Two of these join the upright plate of a small walking toy to its base plate, one at each side, so 200,000 are needed a year. Both plates are 2.5 mm thick plastic, and the upright stands on the base. Measured from the corner where the upright's front face meets the base, each plate has 1.85 mm holes at 3 and 8 mm, in a row 2.5 mm inside the plate's side edge, and nothing may stand out past that edge. The screws are 2.3 mm thread-forming ones with 3.5 mm heads, 1.3 mm high. Walking pushes the top of the upright backward with about 0.01 N·m on each piece. Children will sometimes load it much harder, and it should then give without breaking.

A part that must give without breaking calls for ductile metal, so this is an angle stamped from 0.7 mm DC01 strip in a progressive die and nickel plated.

The upright tilts about its rear lower edge, 2.85 mm behind the middle of the standing leg. The leg is therefore pulled up with 10 / 2.85 = 3.5 N. The weakest place is the lower leg at its first hole, 2.65 mm from that pull: 9.3 N·mm on a section 2.6 mm wide gives about 44 MPa. A hard pull by hand bends it there, and it can be bent back.

The width of 5 mm brings it flush with the plates' edges. Both legs are 10.5 mm long and carry 2.4 mm holes at 3 and 8 mm, so the piece fits either way round and the builder has a choice of holes, but not of both first ones. A head at 3 mm reaches to 1.25 mm from the corner, and the top of a head at 3 mm on the other leg stands 0.7 + 1.3 = 2 mm out, so the two would collide. The lower leg is therefore screwed at 3 mm and the standing leg at 8 mm. The inside bend of 0.35 mm ends 0.75 mm before the first hole. That is about one thickness of the strip, and a hole pierced in the flat needs one and a half to two, 1.05 to 1.4 mm, or the bend pulls it out of round. The die must therefore pierce the holes at 3 mm after the bend. The free corners are rounded to 1 mm for small fingers.

The part in CadQuery (millimetres):

```python
"""Bracket. The outer corner lies on the x axis; one leg runs along -y, the other up."""

import cadquery as cq

GRID = 5
PLATE_FOOT = 0.5  # the upright's lowest holes lie half a grid step plus this above its lower end
BRACKET_LEG, BRACKET_W, BRACKET_T, BRACKET_BEND, BRACKET_R = 10.5, 5, 0.7, 0.35, 1
BRACKET_HOLE_AT = GRID / 2 + PLATE_FOOT
BRACKET_HOLES = (BRACKET_HOLE_AT, BRACKET_HOLE_AT + GRID)
SCREW_CLEAR = 2.4

bracket = (
    cq.Workplane("YZ")
    .polyline([(0, 0), (0, BRACKET_LEG), (-BRACKET_T, BRACKET_LEG), (-BRACKET_T, BRACKET_T), (-BRACKET_LEG, BRACKET_T), (-BRACKET_LEG, 0)])
    .close()
    .extrude(BRACKET_W / 2, both=True)
    .edges(cq.selectors.NearestToPointSelector((0, -BRACKET_T, BRACKET_T)))
    .fillet(BRACKET_BEND)
    .edges(cq.selectors.NearestToPointSelector((0, 0, 0)))
    .fillet(BRACKET_BEND + BRACKET_T)
    .edges("(|Z and <Y) or (|Y and >Z)")
    .fillet(BRACKET_R)
)
bracket = (
    bracket
    .copyWorkplane(cq.Workplane("XY", origin=(0, 0, BRACKET_T)))
    .pushPoints([(0, -place) for place in BRACKET_HOLES])
    .hole(SCREW_CLEAR, BRACKET_T)
    .copyWorkplane(cq.Workplane("XZ", origin=(0, -BRACKET_T, 0)))
    .pushPoints([(0, place) for place in BRACKET_HOLES])
    .hole(SCREW_CLEAR, BRACKET_T)
)

result = bracket
```
